- Ties the upper ends of two parallel shafts that rise and fall together in a robot's lifting unit. One turns, the other doesn't.
- Turning shaft: Ø25, carrying a 6005 bearing (25 × 47 × 12). Clamp collars grip its inner ring with Ø31 noses, and the collars' flanges stand 20.6 mm apart, centred on the bearing.
- Guide rod: Ø20, 85 mm from the turning shaft, coming from below; its end has an M8 thread 14 mm deep.
- When the travel ends in a crash, the rod's inertia pulls or pushes along its axis with about 0.4 kN.
- At the top of the travel a cover's wall is 37 mm from the turning shaft's axis.
- Clean and dry under the cover.
- 300 a year.

The distance between the two bores must match the shafts' guides, or the unit binds. One piece of 6061-T6, milled from bar in two set-ups, holds that distance without joints.

**Thickness.** 20 mm leaves 0.3 mm to each collar, so the collars turn freely.

**Bearing end.** A Ø60 boss stays 7 mm off the cover. The bearing sits in a tight bore, 46.98 mm, between a 4 mm shoulder and a retaining ring. In a crash the shoulder takes the rod's upward push and the ring its downward pull. The shoulder's 42 mm opening clears the turning noses. Behind the ring's groove 5.25 mm of wall remain.

**Rod end.** The rod enters a 20.02 mm socket 12 mm deep and is drawn against its floor by an M8 screw from above, through 8 mm of metal. The arm is 30 mm wide, which leaves 5 mm beside the socket, and R7 fillets lead it into the boss.

CAD program (FreeCAD, mm):

```python
"""Crosshead."""

import math
import FreeCAD as App
import Part
from FreeCAD import Vector

ROD_OFFSET = 85
AXIS = [(0, 0)]
LEAD_IN = 0.5
CLEAR = {3: 3.4, 4: 4.5, 5: 5.5, 6: 6.6, 8: 9}
ROD_D = 20
ROD_SOCKET = 12
LINK_THICK = 20
LINK_BLEND = 7
CROSSHEAD_BOSS = 60
CROSSHEAD_WIDTH = 30
BEARING, BEARING_Z, BEARING_SHOULDER, CIRCLIP = (25, 47, 12), 4, 42, (49.5, 1.85)  # 6005; DIN 472 groove
BEARING_SEAT = BEARING[1] - 0.02  # 47 N7


def boss(points, d, z0, z1, d1=None):
    """Cylinders, or cones from d at z0 to d1 at z1."""
    (low, d_low), (high, d_high) = sorted([(z0, d), (z1, d1 or d)])
    if d1:
        return [Part.makeCone(d_low / 2, d_high / 2, high - low, Vector(x, y, low)) for x, y in points]
    return [Part.makeCylinder(d / 2, high - low, Vector(x, y, low)) for x, y in points]


def hole(shape, points, d, z0, z1, d1=None):
    return shape.cut(boss(points, d, z0, z1, d1))


def seat(shape, points, d, mouth, floor):
    """A bore with a lead-in at its mouth."""
    shape = hole(shape, points, d, mouth, floor)
    return hole(shape, points, d + 2 * LEAD_IN, mouth, mouth + math.copysign(LEAD_IN, floor - mouth), d)


def link_outline(d, width, end, corner):
    r, w = d / 2, width / 2

    # Blend between the round boss and the straight side
    centre = Vector(math.sqrt((r + LINK_BLEND) ** 2 - (w + LINK_BLEND) ** 2), w + LINK_BLEND, 0)
    on_boss = centre * (r / (r + LINK_BLEND))
    on_side = Vector(centre.x, w, 0)
    towards = (on_boss - centre) + (on_side - centre)
    blend_mid = centre + towards * (LINK_BLEND / towards.Length)

    # Rounded corner at the far end
    side_end = Vector(end - corner, w, 0)
    inset = corner * (1 - math.sqrt(0.5))
    corner_mid = Vector(end - inset, w - inset, 0)
    end_top = Vector(end, w - corner, 0)

    def low(v):
        return Vector(v.x, -v.y, 0)

    curves = [
        Part.Arc(on_boss, Vector(-r, 0, 0), low(on_boss)),
        Part.Arc(low(on_boss), low(blend_mid), low(on_side)),
        Part.LineSegment(low(on_side), low(side_end)),
        Part.Arc(low(side_end), low(corner_mid), low(end_top)),
        Part.LineSegment(low(end_top), end_top),
        Part.Arc(end_top, corner_mid, side_end),
        Part.LineSegment(side_end, on_side),
        Part.Arc(on_side, blend_mid, on_boss),
    ]
    return Part.Face(Part.Wire([c.toShape() for c in curves]))


def crosshead_outline():
    return link_outline(CROSSHEAD_BOSS, CROSSHEAD_WIDTH, ROD_OFFSET + CROSSHEAD_WIDTH / 2, 12)


def bearing_seat(shape):
    """For a 6005 bearing between a shoulder and a DIN 472 ring."""
    shape = seat(shape, AXIS, BEARING_SEAT, LINK_THICK, BEARING_Z)
    shape = hole(shape, AXIS, BEARING_SHOULDER, 0, BEARING_Z)
    return hole(shape, AXIS, CIRCLIP[0], BEARING_Z + BEARING[2], BEARING_Z + BEARING[2] + CIRCLIP[1])


p = crosshead_outline().extrude(Vector(0, 0, LINK_THICK))
p = bearing_seat(p)
p = seat(p, [(ROD_OFFSET, 0)], ROD_D + 0.02, 0, ROD_SOCKET)
p = hole(p, [(ROD_OFFSET, 0)], CLEAR[8], 0, LINK_THICK)

result = p
Part.show(result)
```
